A 120 mm axial fan needs its rotating blades and hub: at least 99 l/s in free air at 6,000 rpm, turning counter-clockwise seen from the inlet. Take the inlet face as datum.

The duct is 113 mm in bore at its narrowest. Fixed vanes and a 54 mm motor base begin at 24.

The hub fits over a steel rotor cup, 49 outside, whose closed end lies at 3.5 with a 3.7 corner radius. The cup's sheet is 1.2 thick. It has four 3.15 holes at radius 18.5, free for fixing, and eight 4.5 cooling vents at radius 12.5, the first 22.5° from a fixing hole. A rivet head 8.2 across stands 0.5 proud of its middle. The cup delivers 40 mN m.

The finished rotor must be balanced in two planes. Air up to 70 °C, UL 94 V-0, 500,000 a year.

Glass-filled V-0 PBT is light and moulds blades and hub in one shot. A blade of about 1.9 g pulls outward with some 31 N at 6,000 rpm; over a root of about 45 mm² that is under 1 MPa.

Seven blades reach 111 mm, 1.0 mm clear of the duct. They stand at about 31° at mid-span. Each spans at most 36° of its 51° pitch, so none overlap and the mould needs no slides. The hub ends at 23, 1 mm before the motor base, and the blades stop just short of that.

Fourteen ribs inside the hub are 0.09 mm tight on the cup and centre it. Four 3 mm studs pass through its holes and are staked into 4.6 mm heads. A 6 mm boss round each stud seats the cup, so the nose clears the rivet head by 0.3 mm.

Eight vents line up with the cup's. Pockets in the nose and between the ribs take balancing putty in two planes.

CAD program (CadQuery, mm):

```python
"""Impeller."""

import cadquery as cq
from math import cos, degrees, radians, sin, tan

draft = 1
slope = tan(radians(draft))
base_r = 27
base_z = 24
blades = 7
tip_r = 55.5
tip_corner = 6.5
nose_z, hub_top, hub_wall, hub_lean, hub_mouth = 1, 23, 1.7, 0.35, 25.7
blade_radii = (25, 33, 42, 52, 58, 72)
blade_lead = (16, 9, 3, -1, -1.5, -1.5)
blade_trail = (47.5, 43.5, 38.5, 32, 29, 29)
blade_droop = (0, 0, 0, 0, 4, 4)  # the tip is bent toward the inlet
blade_sections = ((3, -0.2, 2.2), (7, 0.16, 3.2), (12, 0.5, 3), (17, 0.79, 2.4), (hub_top, 1.08, 1.2))
stakes, stake_r, stake_d, stake_head = 4, 18.5, 3, (4.6, 0.7)
hub_ribs, hub_rib_w, hub_fit = 14, 1.3, 0.09
vents, vent_r, vent_d, dimple_d, dimple_h, sprue_d = 8, 12.5, 4.5, 8, 0.4, 4
putty_in = 21.5
putty_out = 24.5
putty_depth = 1.2
yoke_d = 49
yoke_t = 1.2
yoke_z = 3.5


def polar(r, angle, z=0):
    return cq.Vector(r * cos(radians(angle)), r * sin(radians(angle)), z)


def turned(*corners):
    """The solid of an outline of (r, z) corners, turned about z."""
    return cq.Workplane("XZ").polyline(corners).close().revolve(360, (0, 0), (0, 1))


def around(count, body):
    """Copies of a body, spaced evenly about z."""
    shape = body.val()
    return cq.Workplane().polarArray(0, 0, 360, count).eachpoint(lambda place: shape.moved(place))


def strip(z, radii, left, right, straight=0):
    """A level outline between two sides, given by their angle at each radius: curved, but for the last few straight steps."""
    smooth = len(radii) - straight
    sides = [[polar(r, angle, z) for r, angle in zip(radii, angles)] for angles in (left, right)]
    curves = [cq.Edge.makeSpline(points[:smooth], parameters=list(radii[:smooth])) for points in sides]
    corners = sides[0][smooth - 1:] + sides[1][smooth - 1:][::-1]
    lines = [cq.Edge.makeLine(a, b) for a, b in zip(corners, corners[1:])]
    return cq.Wire.assembleEdges([curves[0], *lines, curves[1], cq.Edge.makeLine(sides[1][0], sides[0][0])])


def blade_side(share, along=0):
    """Angles of a line at some share of the chord, moved along the circle."""
    return [lead + share * (trail - lead) + droop + degrees(along / r)
            for r, lead, trail, droop in zip(blade_radii, blade_lead, blade_trail, blade_droop)]


def blade():
    body = cq.Solid.makeLoft([strip(z, blade_radii, blade_side(share, -w / 2), blade_side(share, w / 2), straight=2)
                              for z, share, w in blade_sections])
    radii = (base_r - 1, *blade_radii[1:3], tip_r)
    lead, trail = (cq.Edge.makeSpline([polar(r, angle) for r, angle in zip(radii, angles)])
                   for angles in (blade_lead, blade_trail))
    tip = cq.Edge.makeSpline([polar(tip_r, blade_lead[3] + (blade_trail[3] - blade_lead[3]) * i / 6) for i in range(7)])
    root = cq.Edge.makeThreePointArc(polar(radii[0], blade_lead[0]),
                                     polar(radii[0], (blade_lead[0] + blade_trail[0]) / 2),
                                     polar(radii[0], blade_trail[0]))
    outline = cq.Wire.assembleEdges([lead, tip, trail, root])
    plan = (
        cq.Workplane(obj=cq.Solid.extrudeLinear(outline, [], cq.Vector(0, 0, base_z)))
        .edges("|Z and (>X or >Y)")
        .fillet(tip_corner)
    )
    return cq.Workplane(obj=body).intersect(plan)


def over_blade():
    """The room over a blade, which is moulded from the outlet side."""
    low, first, _ = blade_sections[0]
    return cq.Workplane(obj=cq.Solid.makeLoft(
        [strip(z, blade_radii, blade_side(first, -2 - 3 * slope * (z - low)), blade_side(share), straight=2)
         for z, share, _ in blade_sections]))


def hub_rib():
    """A crush rib: its flanks have draft, and its narrow crest has none, so that it grips the yoke all the way up."""
    crest = (yoke_d - hub_fit) / 2
    height = 1.5
    outlines = []
    for z, width in ((nose_z + hub_wall, hub_rib_w + 0.7), (hub_top - 1, hub_rib_w + 0.3)):
        foot = width / 2
        top = foot - height / tan(radians(68))
        outlines.append(cq.Wire.makePolygon(
            [cq.Vector(crest + height, -foot, z), cq.Vector(crest + height, foot, z),
             cq.Vector(crest, top, z), cq.Vector(crest, -top, z)], close=True))
    return cq.Workplane(obj=cq.Solid.makeLoft(outlines))


staked = True

floor, inner, low = nose_z + hub_wall, base_r - hub_lean - hub_wall, blade_sections[0][0]
ledge = yoke_z - 0.1
# over the blades the hub has the draft of the outlet side
pad = over_blade().intersect(
    turned((base_r - 1, low), (base_r + 0.1 + hub_lean, low), (base_r + 0.1, hub_top), (base_r - 1, hub_top)))

impeller = turned((0, nose_z), (base_r - hub_lean, nose_z), (base_r, hub_top), (hub_mouth, hub_top), (inner, ledge),
                  (putty_in - 0.5, ledge), (putty_in - 1.5, floor), (0, floor))
impeller = impeller.edges("%CIRCLE and <Z").fillet(low - nose_z - 0.2)
impeller = (
    impeller.edges("%CIRCLE")
    .filter(lambda e: abs(e.Center().z - ledge) < 0.01)
    .sort(lambda e: e.radius())[-1]
    .fillet(0.8)
)

# Ribs are pressed over the yoke's wall; the pockets between them are one balancing plane
impeller = impeller.union(around(hub_ribs, hub_rib()))

# Pockets in the nose are the other
pockets = (
    cq.Workplane(origin=(0, 0, nose_z))
    .circle(putty_out).circle(putty_in).extrude(putty_depth)
    .cut(
        cq.Workplane(origin=(0, 0, nose_z))
        .polarArray(putty_out, 0, 360, hub_ribs)
        .rect(putty_out / 2, hub_rib_w)
        .extrude(putty_depth)
    )
)
impeller = impeller.cut(pockets)

# A dimple round the sprue's stub, and vents that let air through the winding
impeller = impeller.cut(
    cq.Workplane(origin=(0, 0, nose_z)).circle(dimple_d / 2).circle(sprue_d / 2).extrude(dimple_h))
impeller = impeller.cut(
    cq.Workplane().polarArray(vent_r, 180 / vents, 360, vents).circle(vent_d / 2).extrude(hub_top))

# Studs pass through the yoke and are staked over it
head_d, head_h = stake_head
stud_h = yoke_z + yoke_t - floor + (0 if staked else head_h * (head_d / stake_d) ** 2)
for radius, height in ((stake_d, yoke_z - floor), (stake_d / 2, stud_h)):
    impeller = impeller.union(
        cq.Workplane(origin=(0, 0, floor)).polarArray(stake_r, 0, 360, stakes).circle(radius).extrude(height))
if staked:
    impeller = impeller.union(
        cq.Workplane(origin=(0, 0, yoke_z + yoke_t))
        .polarArray(stake_r, 0, 360, stakes)
        .circle(head_d / 2)
        .extrude(head_h)
    )

impeller = impeller.union(around(blades, pad))
impeller = impeller.union(around(blades, blade()))

result = impeller
```
